Four posts hang the camera's damper below a drone's frame. Taking the underside of the frame plate as zero, the damper's upper plate lies 19.5 mm below it. Each post fills that distance. An M3 × 8 screw comes down through the 1.5 mm frame plate, and another comes up through a 2 mm web. On its way the post passes through an 8.2 mm round hole in the belly shell, about 4 to 6 mm below the frame, and must not touch it.

The payload is up to 3 kg. At 4 g that is 118 N, or 30 N per post. The posts can be seen from outside and get wet. 800 a year.

At 30 N the load hardly matters: over 37 mm² of metal it is under 1 MPa. Length and squareness do matter, because four unequal posts would twist the damper plate. A lathe gives both from 6061 bar.

The post is 19.5 mm long and 7.5 mm across, which leaves 0.35 mm all round in the belly's hole. A hexagon spacer would fit that round hole less well.

The M3 thread runs right through. The screws enter 6.5 mm from above and 6 mm from below, so they never meet. The wall around the thread is 2.25 mm. Both ends have 0.3 mm bevels, and anodising protects the surface.

The part in FreeCAD (millimetres):

```python
"""Damper post. z runs up from its lower end, which stands on the damper's upper plate; the underside of the frame plate is at z = 19.5."""

import FreeCAD as App
import Part
from FreeCAD import Vector

ARM_Z = 300
PLATE = 1.5
FRAME_GAP = 20
LOWER_Z = ARM_Z - FRAME_GAP / 2 - PLATE
DAMPER_Z = 236
DAMPER_PLATE = 8
DAMPER_GAP = 17
DAMPER_TOP = DAMPER_Z + DAMPER_PLATE
HANGER_Z = DAMPER_TOP + DAMPER_GAP
POST_D = 7.5
POST_LENGTH = LOWER_Z - HANGER_Z - DAMPER_PLATE


def turn(section):
    """Revolves (radius, height) points about z."""
    points = [Vector(r, 0, z) for r, z in section]
    face = Part.Face(Part.makePolygon(points + points[:1]))
    return face.revolve(Vector(0, 0, 0), Vector(0, 0, 1), 360)


POST_SECTION = [(1.5, 0), (POST_D / 2 - 0.3, 0), (POST_D / 2, 0.3), (POST_D / 2, POST_LENGTH - 0.3), (POST_D / 2 - 0.3, POST_LENGTH), (1.5, POST_LENGTH)]

result = turn(POST_SECTION)
Part.show(result)
```
